The lid needs a coloured front piece that is also its handle. It lies in a channel that runs down the lid's front and over its top.

Datum: centre line, bench level, lid's rear edge; y forward.
- Channel: 143 mm wide at the bottom, 135 mm at the top, 7 mm deep. Its front floor is bowed and lies at y 225 at z 260. The lid's lower edge is at about z 244.
- Four pads with 4 mm holes for 3.5 × 13 tapping screws, driven from inside: two face up at (±45, 33, 408), two face forward at (±45, 222.5, 290). The pads are 6 mm thick.

It may stand up to 10 mm proud of the lid. One hand lifts with up to 30 N, and 75 N must do no harm. Gloves, detergent, 70% ethanol. 200 a year.

A separate grip would add a part and a dirt trap, so the panel's own lower edge is the handle. It ends at z 260, about 16 mm above the lid's edge, and is open below. Between its front wall and the channel's floor there is about 9.5 mm, enough to hook fingertips behind it. This edge is 4 mm thick, and both its corners are rounded to a radius of 1 mm, because square ones are too sharp for fingers and thin gloves that pull on it. A 75 N pull presses on 60 mm of the 2 mm flat between them with 0.63 MPa at most, and the four screws pass it on to the lid.

The panel is a shell with a bowed front and a domed top, up to about 8 mm proud of the lid. It leaves 1.5 to 2.5 mm at each side of the channel and clears the floor by 0.7 mm, so it bears only on the pads.

Four 9 mm bosses inside meet the pads. Their blind holes, 2.8 mm wide and up to 8 mm deep, take the 7 mm of screw that passes the pad and leave about 3 mm of skin, so nothing shows outside.

It is cast in polyurethane, with slides for the front and its bosses, and painted.

The model, in CadQuery:

```python
"""Lid panel. Here y runs backward, and the lid's rear edge lies at y 53."""

import cadquery as cq

DOWN = (0, 0, -1)
RIGHT = (1, 0, 0)
FAR = 500
PILOT = 2.8


def pair(*points):
    """The points, and their mirror images on the left."""
    return [(side * x, *rest) for side in (1, -1) for x, *rest in points]


WALL = 4
SEAM = 53
REAR = 242
UPPER = ((200, 154, -174, 9, 177, 176, REAR), (425, 149.5, -157, 10, 162, 159, REAR))
BLUE = ((235, 70, -180, 7), (425, 65, -168, 7))
ROOF_R, ROOF_TOP, CHANNEL, BLUE_CROWN, BLUE_EDGE = 3900, 420.5, 7, (0, -50, 2.5), 260
PANEL_TOP = cq.Plane.named("XY", origin=(0, 0, 408))
PANEL_TOP_SCREWS = pair((45, 20))
PANEL_FRONT = cq.Plane.named("XZ", origin=(0, -169.5, 0))
PANEL_FRONT_SCREWS = pair((45, 290))


def bosses(plane, points, d, length):
    return cq.Workplane(plane).pushPoints(points).circle(d / 2).extrude(length)


def outline(row, inset=0):
    """The barrel-shaped plan of a cover."""
    z, x0, y0, bow, x1, x2, y2 = row
    x0, y0, x1, x2, y2 = x0 - inset, y0 + inset, x1 - inset, x2 - inset, y2 - inset
    return (
        cq.Workplane("XY", origin=(0, 0, z))
        .moveTo(-x0, y0)
        .threePointArc((0, y0 - bow), (x0, y0))
        .threePointArc((x1, SEAM), (x2, y2))
        .lineTo(-x2, y2)
        .threePointArc((-x1, SEAM), (-x0, y0))
        .close()
        .val()
    )


def hull(rows, inset=0):
    return cq.Workplane(obj=cq.Solid.makeLoft([outline(row, inset) for row in rows], True))


def band(rows, inset=0, rear=FAR):
    """A body with a bowed front and flat sides."""
    sections = []
    for z, x, y, bow in rows:
        x, y = x - inset, y + inset
        sections.append(
            cq.Workplane("XY", origin=(0, 0, z))
            .moveTo(-x, y)
            .threePointArc((0, y - bow), (x, y))
            .lineTo(x, rear)
            .lineTo(-x, rear)
            .close()
            .val()
        )
    return cq.Workplane(obj=cq.Solid.makeLoft(sections, True))


def roof(inset=0):
    centre = cq.Plane(origin=(0, REAR, ROOF_TOP - ROOF_R), xDir=DOWN, normal=RIGHT)
    return cq.Workplane(centre).sphere(ROOF_R - inset)


panel = band(BLUE, 0, SEAM).intersect(roof().translate(BLUE_CROWN)).edges().fillet(1.5)

cavity = (
    band(BLUE, WALL)
    .edges()
    .fillet(1.5)  # lets the lower edge's rounding run on round the inner corners
    .intersect(roof(WALL).translate(BLUE_CROWN))
    .union(hull(UPPER, CHANNEL - 0.7).intersect(roof(CHANNEL - 0.7)))
    .cut(bosses(PANEL_TOP, PANEL_TOP_SCREWS, 9, 30))
    .cut(bosses(PANEL_FRONT, PANEL_FRONT_SCREWS, 9, 30))
)

below = cq.Workplane("XY", origin=(0, 0, 200)).rect(FAR, FAR).extrude(BLUE_EDGE - 200)

result = (
    panel.cut(cavity)
    .cut(below)
    .faces("<Z")
    .edges("not >Y")
    .fillet(1)  # the edge that fingers pull on, inside and out
    .cut(bosses(PANEL_TOP, PANEL_TOP_SCREWS, PILOT, 7.6))
    .cut(bosses(PANEL_FRONT, PANEL_FRONT_SCREWS, PILOT, 8))
)
```
